- Cross shaft on which a warehouse robot's two wheel rockers swing independently, 3 degrees each way.
- Datum: the shaft's middle; both ends are alike.
- Chassis: a plain bush of 20 mm bore in each wall, its flange ending 166.5 from the middle.
- Spacer sleeves, 20.1 bore, fill the room from 167 to 179.
- Rockers: each has two dry-running flanged bushes for a 15 mm journal and measures 21.0 over their flanges, starting at 179. The bushes' inner edges have a bend of R0.9.
- An end washer, 24 across with a 6.4 hole, keeps each rocker on; it must never clamp it.
- Load on each end: about 10 N m of bending in normal running, 50 N m when the robot skids sideways on one wheel.
- 600 a year; dusty, no greasing.

The rockers must turn freely yet stay on, so the shaft itself has to set their end play. I turn it from 20 mm bright C45 bar, 400.6 long. Each end steps down to 15 mm at 179 from the middle. The journal is 21.3 long and the rocker 21.0, so the washer seats on the shaft's end and leaves 0.3 mm of play however hard its screw is pulled up.

The weakest section is the journal round its M6 thread: π(15⁴ - 6⁴)/(32 x 15) = 323 mm³. That gives 31 MPa in running and 155 MPa in a skid, against a yield of about 340. The step has a root of R0.8 to ease the stress, just small enough to clear the bush's R0.9.

Dry bushes wear with the journal's finish, so the journals are turned to f7 and Ra 0.4. The threads are 16 deep. Blackening protects the steel and adds almost no thickness.

CAD program (CadQuery, mm):

```python
"""Pivot shaft."""

import cadquery as cq

LEAD_IN = 0.5
ROCKER_IN = 180
PIVOT_D = 20
PIVOT_END_D = 15
PIVOT_ROOT_R = 0.8
ROCKER_BUSH_T = 1
ROCKER_HUB_L = 19
ROCKER_FLOAT = 0.3
PIVOT_SHOULDER, ROCKER_HUB_END = ROCKER_IN - ROCKER_BUSH_T, ROCKER_IN + ROCKER_HUB_L

PIVOT_REACH, PIVOT_THREAD, PIVOT_DRILL = ROCKER_HUB_END + ROCKER_BUSH_T + ROCKER_FLOAT, 16, 20
PIVOT_SHAFT = [(0, PIVOT_REACH), (PIVOT_END_D / 2 - LEAD_IN, PIVOT_REACH), (PIVOT_END_D / 2 - 0.01, PIVOT_REACH - LEAD_IN), (PIVOT_END_D / 2 - 0.01, PIVOT_SHOULDER),
               (PIVOT_D / 2 - 0.3, PIVOT_SHOULDER), (PIVOT_D / 2 - 0.01, PIVOT_SHOULDER - LEAD_IN)]

shaft = (
    cq.Workplane("XZ")
    .polyline(PIVOT_SHAFT + [(r, -z) for r, z in PIVOT_SHAFT[::-1]])
    .close()
    .revolve(360, (0, 0, 0), (0, 1, 0))
)

# the roots of both journals, at the shoulders
root = PIVOT_END_D / 2 + 1
shaft = shaft.edges(
    cq.selectors.BoxSelector((-root, -root, -ROCKER_IN), (root, root, ROCKER_IN), boundingbox=True)
).fillet(PIVOT_ROOT_R)

for end in (">Z", "<Z"):
    shaft = shaft.faces(end).workplane(origin=(0, 0, 0)).hole(6, PIVOT_THREAD)
    shaft = shaft.faces(end).workplane(origin=(0, 0, 0)).hole(5, PIVOT_DRILL)

result = shaft
```
